This part holds one gearmotor of a two-wheeled indoor robot on a 6 mm acrylic platform. Heights are from the platform's upper face.

The output shaft lies 24.5 mm up, inside a boss 12 mm across and 6.5 mm long. The round gearbox, 36.8 mm across, has its centre 7 mm above the shaft. Its face has six M3 threads on a 31 mm circle about that centre, two of them level with it; M3 × 8 screws may enter them by 3 mm at most. The motor reaches 54 mm inboard from that face, and the next platform is 51 mm up.

The tyre runs 19 mm outboard of the gearbox face and touches the floor 41.5 mm below the shaft. There it takes up to 19 N upwards and 11 N sideways. The shaft must keep its direction on the platform within 0.2° after refitting. M3 × 12 screws from below reach 5 mm above the platform. Make two a year.

For two pieces I start from 50 × 50 × 5 aluminium angle, which is already square, and saw it 37 mm wide. The foot lies under the motor, where there is room, and keeps clear of the wheel.

Through the 5 mm plate alone, M3 × 8 screws enter the gearbox by 3 mm, the most allowed; a plate 0.2 mm thin and a screw 0.3 mm long would make it 3.5 mm. So I put a washer 0.5 mm thick and 6 mm across under each head: they enter by 2.5 mm, and by 3 mm with both of these errors. The plate's top is milled to an 18.5 mm radius about the gearbox centre. A 12.3 mm hole passes the boss. Across that hole 24.7 mm of plate remains; the tyre's two forces give at most about 770 N mm there, or 7.5 MPa.

Four M3 threads in the foot use its full 5 mm. Screws alone would let the bracket shift in its clearance holes, so two holes are reamed to 2.97 mm for pressed 3 mm dowels, 36 mm apart. With 0.1 mm of play in the platform they hold the direction to 0.16° either way, so a refit could turn the shaft by 0.32°, more than the 0.2° allowed. Each time, the bracket must be turned anticlockwise, seen from above, until its dowels stop it, and held there while the screws are tightened; driven from below, they drag it the same way. It then comes back to the same direction. A note of this turning stands with the dowels in the program.

The part in CadQuery (millimetres):

```python
"""Motor bracket. The angle's heel lies along x; y runs up the face plate and z along the foot."""

import math
import cadquery as cq

DECK_T = 6
CLEARANCE, STOREY = 11, 51
DECK_Z = [CLEARANCE + k * (DECK_T + STOREY) for k in range(3)]  # undersides
LOWER, UPPER, ROOF = (z + DECK_T for z in DECK_Z)  # upper faces
M3_CLEAR = 3.4
SHAFT_OFF = 7
FACE_PCD = 31
FACE_HOLES = [(FACE_PCD / 2 * math.cos(math.radians(a)), SHAFT_OFF + FACE_PCD / 2 * math.sin(math.radians(a))) for a in range(0, 360, 60)]  # M3 x 8, each with a washer 0.5 thick and 6 across under its head
TYRE_PITCH_D = 80
TYRE_CORD = 3
AXLE_Z = (TYRE_PITCH_D + TYRE_CORD) / 2
MOUNT_LEG, MOUNT_T, MOUNT_W = 50, 5, 37
MOUNT_SHAFT_Y = AXLE_Z - LOWER
MOUNT_PILOT_D = 12.3
MOUNT_FEET = [(x, z) for x in (-12, 12) for z in (14, 42)]  # tapped M3
MOUNT_DOWELS = [(0, 10), (0, 46)]  # they keep the two axles in line: turn the bracket anticlockwise, seen from above, until they stop it, and hold it there while the screws are tightened
DOWEL_TIGHT_D = 2.97

bracket = (
    cq.Workplane("XY")
    .moveTo(-MOUNT_W / 2, 0)
    .lineTo(MOUNT_W / 2, 0)
    .lineTo(MOUNT_W / 2, MOUNT_LEG - MOUNT_W / 2)
    .threePointArc((0, MOUNT_LEG), (-MOUNT_W / 2, MOUNT_LEG - MOUNT_W / 2))
    .close()
    .extrude(MOUNT_T)
    .faces(">Z")
    .workplane(origin=(0, MOUNT_SHAFT_Y, 0))
    .pushPoints([(0, 0)])
    .hole(MOUNT_PILOT_D)
    .pushPoints(FACE_HOLES)
    .hole(M3_CLEAR)
    .union(cq.Workplane("XY").box(MOUNT_W, MOUNT_T, MOUNT_LEG, centered=(True, False, False)))
    .copyWorkplane(cq.Workplane("XZ"))
    .pushPoints(MOUNT_FEET)
    .hole(3, MOUNT_T)
    .pushPoints(MOUNT_DOWELS)
    .hole(DOWEL_TIGHT_D, MOUNT_T)
)

result = bracket
```
